A pool cleaner rolls over a vinyl liner on four free-running wheels. This ring is the part of each wheel that touches the floor.

- It sits on a rigid rim, 63.7 mm across in the middle and 64 mm at the edges, between two lips 68.8 mm across and 25.2 mm apart.
- The rim comes in two halves, which are joined after the ring is on.
- The axle runs 36 mm above the floor.
- Under water a wheel carries about 3 N. Set down on a stone deck, one wheel may take the whole 40 N.
- The lips must stay off the floor. The ring must not creep round the rim, nor mark the liner.
- It lives in chlorinated water and sun.
- 600,000 a year.

The ring has to be soft for the liner and hold itself on the rim, so it is injection moulded in TPE.

- **Fit:** the bore is 63.3 mm in the middle and 63.6 mm at the edges, 0.4 mm under the rim. That stretches it by 0.6% and keeps it from creeping. The rim closes round it, so it never has to pass over a lip.
- **Width:** 25 mm, which leaves 0.1 mm at each lip.
- **Tread:** 72 mm across, with 64 crosswise ribs at a pitch of 3.5 mm and 1.3 mm deep, to grip in the rolling direction. Even at its edges the tread stands more than 1.2 mm above the lips.
- **Wall:** 4.3 mm under a rib and 3 mm under a groove in the middle, 3.8 mm and 2.5 mm at the edges.
- **Moulding:** the mould parts at mid-width. The tread therefore falls by 0.35 mm toward both edges, and the bore widens the same way.

The model, in CadQuery:

```python
"""Tyre."""

import math
import cadquery as cq

WHEEL_R = 36
TREAD_W = 25
TREAD_RIBS = 64
TYRE_SEAT = 32


def make_tyre():
    """Axis Z, ribbed crosswise."""
    def tread(z, less):
        pitch, points = 2 * math.pi / TREAD_RIBS, []
        for k in range(TREAD_RIBS):
            for share, depth in ((-0.27, 0), (0.27, 0), (0.38, 1.3), (0.62, 1.3)):
                radius, angle = WHEEL_R - depth - less, (k + share) * pitch
                points.append(cq.Vector(radius * math.cos(angle), radius * math.sin(angle), z))
        return cq.Wire.makePolygon(points, close=True)

    tyre = cq.Solid.makeLoft([tread(-TREAD_W / 2, 0.35), tread(0, 0), tread(TREAD_W / 2, 0.35)], True)
    seat = (
        cq.Workplane("XZ")
        .polyline([(0, -TREAD_W / 2), (TYRE_SEAT - 0.2, -TREAD_W / 2), (TYRE_SEAT - 0.35, 0), (TYRE_SEAT - 0.2, TREAD_W / 2), (0, TREAD_W / 2)])
        .close()
        .revolve(360, (0, 0, 0), (0, 1, 0))
    )
    return cq.Workplane(obj=tyre).cut(seat)


result = make_tyre()
```
